A small motor platform swings 35° each way on an M3 screw. The screw has to be fully tightened, to about 500 N, while the platform still turns freely. Your part goes between the two.

Measured forward from the seat of the screw's head, the nut's seat is at 34.2 mm. The platform's nylon barrel, 7.8 mm outside, lies from 4.4 to 30.8 mm. Fixed nylon lugs fill the rest and must not be pinched. Barrel and lugs will be bored to suit you, but leave the barrel at least 1.5 mm of wall. During assembly a screw head 3.8 mm across has to pass through the barrel's bore.

The motor pulls across the hinge with 14 N. It works outdoors without grease. Forty a year; the shop has a saw but no lathe.

A plain tube does this: screw head and nut clamp its ends, and the barrel turns on its outside. Cut to 34.2 mm, it takes the screw's force in place of the nylon lugs.

Drawn stainless tube of 4 mm with a 0.4 mm wall needs no turning. It comes smooth and round, resists rust without grease, and only has to be sawn and tumbled to take off the burrs. The 4 mm outside lets the barrel's bore pass the 3.8 mm screw head and leaves the barrel about 1.9 mm of wall. The 3.2 mm inside clears the M3 screw.

The tube's section is π/4 × (4² − 3.2²) = 4.5 mm², so 500 N of clamping gives 110 MPa, about half the steel's yield. The motor's 14 N over 26.4 mm of barrel is a bearing pressure of only 0.13 MPa.

CAD program (build123d, mm):

```python
"""Hinge sleeve."""

from build123d import *

FRONT_LUG, REAR_LUG = (-17.7, -10.7), (16.5, 20.5)
NUT_POCKET_L = 4
HINGE_D = 4
HINGE_WALL = 0.4
NUT_SEAT = FRONT_LUG[0] + NUT_POCKET_L
HINGE_L = REAR_LUG[1] - NUT_SEAT
outer = HINGE_D
inner = HINGE_D - 2 * HINGE_WALL
height = HINGE_L
z = 0

with BuildPart() as part:
    with BuildSketch(Plane.XY.offset(z)):
        Circle(outer / 2)
        Circle(inner / 2, mode=Mode.SUBTRACT)
    extrude(amount=height)

result = part.part
```
